- Carries a rack pinion at one end and a belt pulley at the other, in a gantry's belt drive.
- Datum: the drive plate's inner face; positions along the axis in mm.
- Bearings: two 6001 (12 bore, 8 wide, inner ring 17.1 outside) in a hub with seats from −22 to −14 and −1 to 7. The outer rings slide in, so the shaft must fix the inner rings and locate itself against the hub's shoulders with about 0.1 end float.
- Pinion: bore 12, from −44.8 to −24.1; teeth over the outer 12.7. Pulley: bore 12, from 9 to 37. Both take 4 × 4 × 16 keys.
- Peak load: 600 N at the pinion's 19.05 radius, 20° pressure angle, reversing.
- 120 a year, in metal dust.

This is a 12 mm shaft, 81.8 mm long, turned from C45 from each end up to a middle collar. The collar is 15 mm in diameter, enough to back the inner rings and still below their 17.1 mm. It is 13.1 mm long against 13.0 mm between the hub's shoulders, which gives the 0.1 mm float.

The bearing seats are 12.006 mm for a press fit. The ends are 11.99 mm, so the rings slide over them first. A circlip outside each bearing keeps it on.

The groove beside the pinion is the critical notch, 11.5 mm in diameter. The tooth force is 600/cos 20° = 639 N at 15.9 mm, so bending gives 68 MPa. The torque of 11.4 N m adds 38 MPa of shear. Together they make about 95 MPa before the notch effect, which C45 bears.

Both keyways are milled 2.5 mm deep on the same side, in one clamping.

The part in FreeCAD (millimetres):

```python
"""Pinion shaft."""

import FreeCAD as App
import Part
from FreeCAD import Vector

HUB_IN = 22
HUB_OUT = 7
HUB_BEARING = (12, 28, 8, 17.1)  # 6001: bore, outside, width, inner ring
SHAFT_D, SHAFT_Z, SHAFT_CHAMFER = 12, (-44.8, 37), 0.5
SHAFT_COLLAR, END_FLOAT = 15, 0.1  # the inner rings are pressed up to the collar, which is so much longer than the hub between its shoulders
CLIP_GROOVE = 11.5
CLIP_SLOT = 1.1
KEY, KEY_L, KEY_DEEP, KEY_Z = 4, 16, 2.5, (-33, 27)  # DIN 6885


def key_slot(x, z):
    """A slot along z with round ends, extruded from x toward +x."""
    r, h = KEY / 2, (KEY_L - KEY) / 2
    a, b = Vector(x, -r, z - h), Vector(x, -r, z + h)
    c, d = Vector(x, r, z + h), Vector(x, r, z - h)
    outline = Part.Wire([
        Part.LineSegment(a, b).toShape(),
        Part.Arc(b, Vector(x, 0, z + h + r), c).toShape(),
        Part.LineSegment(c, d).toShape(),
        Part.Arc(d, Vector(x, 0, z - h - r), a).toShape(),
    ])
    return Part.Face(outline).extrude(Vector(KEY, 0, 0))


HUB_BEARING_Z = (-HUB_IN - END_FLOAT / 2, HUB_OUT - HUB_BEARING[2] + END_FLOAT / 2)  # where the bearings start
COLLAR_Z = (HUB_BEARING_Z[0] + HUB_BEARING[2], HUB_BEARING_Z[1])
CLIP_Z = (HUB_BEARING_Z[0] - CLIP_SLOT, HUB_BEARING_Z[1] + HUB_BEARING[2])  # where the grooves start
SHAFT_SEAT, SHAFT_END = SHAFT_D + 0.006, SHAFT_D - 0.01  # k5, a press fit for the inner rings; g6, which they slide over

steps = [(SHAFT_END, *SHAFT_Z), (SHAFT_SEAT, HUB_BEARING_Z[0], CLIP_Z[1]), (SHAFT_COLLAR, *COLLAR_Z)]
cylinders = [Part.makeCylinder(d / 2, end - start, Vector(0, 0, start)) for d, start, end in steps]
shaft = cylinders[0].multiFuse(cylinders[1:]).removeSplitter()

rims = [e for e in shaft.Edges
        if isinstance(e.Curve, Part.Circle) and min(abs(e.CenterOfMass.z - z) for z in SHAFT_Z) < 1e-4]
shaft = shaft.makeChamfer(SHAFT_CHAMFER, rims)

for z in CLIP_Z:
    ring = Part.makeCylinder(SHAFT_D, CLIP_SLOT, Vector(0, 0, z))
    ring = ring.cut(Part.makeCylinder(CLIP_GROOVE / 2, CLIP_SLOT, Vector(0, 0, z)))
    shaft = shaft.cut(ring)

for z in KEY_Z:
    shaft = shaft.cut(key_slot(SHAFT_D / 2 - KEY_DEEP, z))

result = shaft.removeSplitter()
Part.show(result)
```
